Each side of a field robot has a rocker that swings ±10° on a 12 mm pin, and this part carries the pin's two flanged polymer bushes (12 x 14, 12 long with a 1 mm flange) on a bracket plate. Measured from the plate's inner face, the plate reaches 5 mm outward. It has a 24.2 mm hole, four countersunk 4.5 mm holes on a 38 mm circle, and a cable hole that begins 29 mm above the pivot. The pin's flange faces inward at 7 mm outboard, its lever faces outward at 25.2 mm inboard, and the bushes need 0.2 mm of end play between them. At worst the pin brings moments of 24 N m about the robot's length and 22 N m about the upright, and a 670 N pull along the robot, 36 mm inboard. Forty are needed a year, for use in dust and mud.

Pin flange and lever stand 32.2 mm apart. Less two bush flanges and the end play, that leaves a boss 30 mm long. I use all of it, because length is what resists the tilt: the bushes' middles come 20 mm apart. The inner bush then takes 1,200 N upright and 1,100 + 1,220 N along the robot, together about 2,600 N, or 18 MPa on 12 x 12 mm.

I turn it from 6061 bar. Flange face, 24 mm spigot and 14 mm bore are cut in one chucking, so the pin stands square to the plate. The spigot passes through the plate and ends 0.9 mm proud of it. The 50 mm flange lies on the inner face, clear of the cable hole. At 8 mm thick it gives four M4 threads two diameters of depth. Chamfers of 0.5 mm lead the bushes in from both ends.

The part in CadQuery (millimetres):

```python
"""Pivot boss. z = 0 is the flange's face on the bracket; the bore is an H7 seat for two bushes."""

import cadquery as cq

LEAD = 0.5  # lead-in chamfer
DECK_W = 290
DECK_T = 3
BRACKET_T = 5
BRACKET_Y = DECK_W / 2 - DECK_T - BRACKET_T
LINK_Y = 190
BEAM_W = 40
PIN_FLANGE_T = 6
BOSS_D, BOSS_L, BOSS_FLANGE_D, BOSS_FLANGE_T, BOSS_PCD, BUSH_D = 24, 30, 50, 8, 38, 14
END_PLAY = 0.2
PIN_Y = LINK_Y - BEAM_W  # the outboard face of the pin's flange
BOSS_Y = PIN_Y - PIN_FLANGE_T - 1 - END_PLAY / 2  # the boss's outer end

BOSS_OUT = BOSS_Y - BRACKET_Y

flange = (
    cq.Workplane("XY")
    .circle(BOSS_FLANGE_D / 2)
    .extrude(-BOSS_FLANGE_T)
    .edges("%CIRCLE")
    .chamfer(LEAD)
)

boss = (
    cq.Workplane("XY", origin=(0, 0, BOSS_OUT))
    .circle(BOSS_D / 2)
    .extrude(-BOSS_L)
    .union(flange)
    .faces(">Z")
    .workplane(origin=(0, 0, BOSS_OUT))
    .hole(BUSH_D)
    .faces("<Z or >Z")
    .edges("%CIRCLE")
    .chamfer(LEAD)
)

boss = (
    boss.copyWorkplane(cq.Workplane("XY"))
    .polarArray(BOSS_PCD / 2, 45, 360, 4)
    .circle(4 / 2)
    .cutBlind(-BOSS_FLANGE_T)
)

result = boss
```
